This pipe leads a 3.3 litre diesel's exhaust from a flanged joint into the lowest chamber of an upright silencer.

Datum: centre of the joint's face. a = the way the pipe sets off, b = sideways, to the right as you look along a, z = up.

- Flange at the joint: 8 thick, bore 50.4, welded to the pipe
- Passes a bulkhead at a = 147 to 149 through a slot 62 wide
- Silencer inlet axis: vertical, at a = 300, b = 300
- Silencer top at z = −120; baffles at −318 and −568 (upper faces); floor at −718
- Holes in top and baffles: 50.2
- Roof sheet at z = +83
- Gas: about 0.1 m³/s, up to 500 °C, 0.05 bar
- Quantity: 1,200 a year

The route needs two square turns: one sideways, one down. I bend it from a single 50 × 2 steel tube on a mandrel, so the only welds are at the flange and the silencer. The 46 bore gives 0.1 m³/s / 1,662 mm² = 60 m/s.

Both bends have a centre-line radius of 100, twice the diameter. That leaves 100 straight between them for the clamp, and the second bend ends at z = −100, 20 above the silencer's top. With a radius of 150 there would be no straight between the bends, and the second would still be curving at the top's hole.

The pipe starts 3 behind the flange's face, which leaves room for a weld inside. It ends at z = −650, below the lower baffle and 68 above the floor, so the gas can turn out freely.

The part in build123d (millimetres):

```python
"""Exhaust pipe. Runs down through both baffles into the silencer's lowest chamber.

Drawn in the generator set's coordinates: the centre of the joint's face is at (500, -160, 1120), a runs along -x, b along +y, and z is up.
"""

from math import radians, tan
from build123d import *

RISER = (103, -160)
SILENCER_AT = (160, 185, 400)
INLET = (40, -45)
PIPE_D = 50
PIPE_Z = 1120
PIPE_R = 100
JOINT_X = 500
PIPE_WALL = 2


def point(datum, *at):
    return (datum * Pos(*at)).position


SILENCER = Pos(*SILENCER_AT)
EXHAUST_JOINT, PIPE_END = Pos(JOINT_X, RISER[1], PIPE_Z), point(SILENCER, *INLET, 70)
PIPE_WAY = [point(EXHAUST_JOINT, -3, 0, 0), Vector(PIPE_END.X, RISER[1], PIPE_Z), Vector(PIPE_END.X, PIPE_END.Y, PIPE_Z), PIPE_END]


def rounded(points, radii):
    """Edges along points, each corner rounded by its radius."""
    points = [Vector(p) for p in points]
    edges, last = [], points[0]
    for a, b, c, r in zip(points, points[1:], points[2:], radii):
        come, go = (b - a).normalized(), (c - b).normalized()
        back = r * tan(radians(come.get_angle(go)) / 2)
        edges.append(Edge.make_line(last, b - come * back))
        last = b + go * back
        if r:
            edges.append(Edge.make_tangent_arc(b - come * back, come, last))
    return [*edges, Edge.make_line(last, points[-1])]


def pipe(points, d, r, bore=0, mode=Mode.ADD):
    """A pipe or hose through points, with bends of centre-line radius r."""
    mouth = Plane(origin=points[0], z_dir=Vector(points[1]) - Vector(points[0]))
    section = Face(Wire.make_circle(d / 2, mouth), [Wire.make_circle(bore / 2, mouth)] if bore else [])
    sweep(section, Wire(rounded(points, [r] * len(points))), mode=mode)


points = PIPE_WAY
d = PIPE_D
bore = PIPE_D - 2 * PIPE_WALL
r = PIPE_R

with BuildPart() as tube:
    pipe(points, d, r, bore)

result = tube.part
```
